This flat deck joins a lifting tower to the slewing ring below it and passes on 25 kN and a tipping moment of 15 kN m. Between the two lies a spacer ring, 526 mm outside, 364 mm inside and 15 mm thick, which is welded under the deck and then faced as the seat for the slewing ring. All places are from the slewing axis. Twenty M12 screws stand at 227 mm radius, at 0, ±12 and ±24° about each quarter. The tower's masts and side plates, welded on, stand within a rectangle of 444 × 364 mm, and its lift cylinders' lugs come in to 126 mm. Hoses and cables that twist by 180° need an opening of at least 200 mm. Under the deck, at 170 mm radius, twelve socket screws must stay within reach of a 10 mm key. M5 screws hold switches at 276 mm radius (−41° and 147°), clips at 278 mm (60° and 102°) and a pipe block at x = −29 and 113, y = 250. It works outdoors; 12 a year.

The tower's foot sets the outside. Its corners lie 287 mm from the axis, so a disc of 578 mm diameter just holds them. The lugs set the inside: a bore of 230 mm leaves 11 mm of plate in front of them for the weld and gives the hoses more than they ask.

A laser cuts the whole outline and all the clearance holes from 12 mm S355, which welds readily to the tower. The moment loads the outermost ring screws with about 4 × 15 / (20 × 0.454) = 6.6 kN each, which M12 takes easily in 13.5 mm holes.

The twelve hidden screws do not need a hole each. Two holes of 20 mm, opposite each other at the same radius, pass over every one of them as the deck slews. They reach out to 180 mm and the spacer ring begins at 182 mm, so any weld inside that ring must stop short of them. The six small threads are tapped M5 straight into the plate, so nothing needs a nut underneath. The one at x = −29 lies 252 mm out and ends on the spacer ring, so it is tapped before that ring is welded on, and its screw must go less than 12 mm into the deck.

The part in CadQuery (millimetres):

```python
"""Turntable."""

import math
import cadquery as cq

CLEAR = {3: 3.4, 4: 4.5, 5: 5.5, 6: 6.6, 8: 9, 10: 11, 12: 13.5, 16: 17.5}
SLEW_INNER_R = 170
SLEW_OUTER_R = 227
SLEW_OUTER_BOLTS = [quarter + a for quarter in range(0, 360, 90) for a in (-24, -12, 0, 12, 24)]
TURNTABLE = (578, 230, 12)
KEY_HOLE_D = 20  # for the key that tightens the inner ring's screws
UNION_PITCH = 24
UNION_BLOCK, UNION_BLOCK_AT = (5 * UNION_PITCH + 4, 18, 56), (42, 250)  # where the valves' pipes meet their hoses
CONDUIT_CLIPS = (102, 60)
CONDUIT_CLIP_R = 278
SENSOR_ANGLES, SENSOR_R = (-41, 147), 276
EAR = 9


def polar(radius, angle):
    return radius * math.cos(math.radians(angle)), radius * math.sin(math.radians(angle))


def circle_of(radius, angles):
    return [polar(radius, a) for a in angles]


def ear_holes(size, at=(0, 0), across=False):
    """The two screws of a housing: above and below it, or at its sides."""
    return [(at[0] + across * way * (size[0] / 2 + EAR), at[1] + (not across) * way * (size[1] / 2 + EAR)) for way in (-1, 1)]


def make_turntable():
    return (
        cq.Workplane("XY")
        .circle(TURNTABLE[0] / 2)
        .circle(TURNTABLE[1] / 2)
        .extrude(TURNTABLE[2])
        .pushPoints(circle_of(SLEW_OUTER_R, SLEW_OUTER_BOLTS))
        .circle(CLEAR[12] / 2)
        .cutThruAll()
        .pushPoints(circle_of(SLEW_INNER_R, (0, 180)))
        .circle(KEY_HOLE_D / 2)
        .cutThruAll()
        .pushPoints(circle_of(SENSOR_R, SENSOR_ANGLES) + circle_of(CONDUIT_CLIP_R, CONDUIT_CLIPS) + ear_holes(UNION_BLOCK, UNION_BLOCK_AT, True))
        .circle(5 / 2)
        .cutThruAll()
    )


result = make_turntable()
```
